Two parallel side members stick out 1.3 m from a robot's carriage, and their free ends need joining so that they move as one frame. When the carriage speeds up sideways, the slides on them push with about 510 N.

Datum: the middle between the members, at their underside. Each member is 50 wide and 110 high, centred at x ±129. Its end face has M5 threads 14 mm either side of its centre, at z 5 and 105.

A plastic nose cover, its inside level with the members' top, is held from above by three M4 screws at x −80, 0 and 80, 7.5 mm in front of the members' ends. For lifting the robot, an M8 eyebolt goes in from above at x 40 and carries about 400 N.

Yearly number: 400.

The tie has to keep the two ends square to each other, so it covers both end faces fully: 308 x 110 mm, 15 mm thick. Eight M5 screws hold it, four to a member, spread 28 x 100 mm so that each joint can carry a moment.

It is a plain plate with holes from two sides, so it is milled from a sawn 6061 block and anodised. Sheet would be too thin for the threads in its top edge.

A window of 190 x 60 mm with 15 mm corners takes out the middle. It leaves bars 25 mm high above and below, and 59 mm of full plate at each end behind the screws. The upper bar gives the M8 eyebolt 25 mm of depth, three times its diameter, and takes the cover's three M4 threads.

The model, in CadQuery:

```python
"""Nose tie."""

import cadquery as cq

PITCH = {3: 0.5, 4: 0.7, 5: 0.8, 6: 1, 8: 1.25, 10: 1.5, 12: 1.75}
CLEAR = {3: 3.4, 4: 4.5, 5: 5.5, 6: 6.6, 8: 9, 10: 11, 12: 13.5}

CAP_WALL = 2.5
MEMBER_X = 129
MEMBER_W = 50
MEMBER_H = 110
MEMBER_Y = (-1380, 90)
MEMBER_Z = 570
MEMBER_TOP = MEMBER_Z + MEMBER_H
TIE_T = 15


def grid(us, vs):
    return [(u, v) for u in us for v in vs]


def pair(half, about=0):
    return about - half, about + half


NOSE_EYEBOLT = 40
TIE_SCREWS = [spot for x in pair(MEMBER_X) for spot in grid(pair(14, x), (MEMBER_Z + 5, MEMBER_TOP - 5))]  # M5x25
NOSE_SCREWS = [(-80, 0), (0, 0), (80, 0)]  # M4x10


def make_nose_tie():
    """It joins the side members under the nose. It is drawn at its place on the robot: the members' underside, the brief's datum, is at z 570, and their ends are at y -1380"""
    back = cq.Workplane("XZ", origin=(0, MEMBER_Y[0], 0))
    top = cq.Workplane("XY", origin=(0, MEMBER_Y[0] - TIE_T / 2, MEMBER_TOP))
    middle = (0, MEMBER_Z + MEMBER_H / 2)

    tie = back.center(*middle).rect(2 * MEMBER_X + MEMBER_W, MEMBER_H).extrude(TIE_T)
    window = back.center(*middle).rect(190, MEMBER_H - 50).extrude(TIE_T).edges("|Y").fillet(15)
    tie = tie.cut(window)
    tie = tie.cut(back.pushPoints(TIE_SCREWS).circle(CLEAR[5] / 2).extrude(TIE_T))

    # Blind threads, with the core drilled deeper
    pitch = PITCH[4]
    depth = round(10 - CAP_WALL + 2 * pitch + 0.5)
    tie = tie.cut(top.pushPoints(NOSE_SCREWS).circle(4 / 2).extrude(-depth))
    tie = tie.cut(top.pushPoints(NOSE_SCREWS).circle((4 - pitch) / 2).extrude(-(depth + round(3 * pitch))))

    return tie.cut(top.center(NOSE_EYEBOLT, 0).circle(8 / 2).extrude(-25))


result = make_nose_tie()
```
